An ice bath cools the water of a small rink robot, and its bottom is yours; two a year. The origin is the bath's middle, x forward, in mm.

The wall is an acrylic tube, 130 outside and 3 thick, glued on upright. Foam round it reaches 142 across. Below is a flat deck that supports the whole bottom; four M4 screws with 7.6 heads hold it there at (±54,±54), and must be reachable with the foam in place.

Inside, a cooling coil stands 2 above the bottom, its turns between 47 and 53 from the middle. The bath drains through a 10 mm rubber bung, pulled from below through a 20 mm hole in the deck at (-38,0). It holds ice and meltwater, at most 112 deep.

Since the deck supports it all over, this plate only has to seal and be held down. Acrylic 3 mm thick is enough, and it cements to the acrylic tube as one material.

A 134 mm square leaves 2 mm outside the tube for the glue line. Its corners reach past the round foam, so the screws go there: 76.4 from the middle, with 1.6 between each head and the foam. The corners are rounded to 20, which still leaves nearly 8 mm of plastic round each 4.5 hole.

The drain hole is 10, at x -38, in line with the deck's opening and inside the coil, so the bung's tip doesn't touch the tubes. The outline and all five holes are laser-cut together.

The model, in build123d:

```python
"""Bath floor."""

from build123d import *

SIDES = (-1, 1)  # right, left
CLEAR = {2: 2.4, 2.5: 2.9, 3: 3.4, 4: 4.5, 6: 6.6}  # holes for screws
BATH_EAR = 54
BATH_FLOOR_T = 3
BATH_DRAIN_BACK = 38
BATH_DRAIN = 10


def grid(dx, dy, x=0, y=0):
    """The corners of a rectangle of these half sizes."""
    return [(x + i * dx, y + j * dy) for i in SIDES for j in SIDES]


def holes(points, d):
    with BuildSketch(mode=Mode.PRIVATE) as pattern:
        with Locations(*points):
            Circle(d / 2)
    return pattern.sketch


with BuildPart() as floor:
    with BuildSketch():
        RectangleRounded(2 * BATH_EAR + 26, 2 * BATH_EAR + 26, 20)
        add(holes(grid(BATH_EAR, BATH_EAR), CLEAR[4]), mode=Mode.SUBTRACT)
        add(holes([(-BATH_DRAIN_BACK, 0)], BATH_DRAIN), mode=Mode.SUBTRACT)
    extrude(amount=BATH_FLOOR_T)

result = floor.part
```
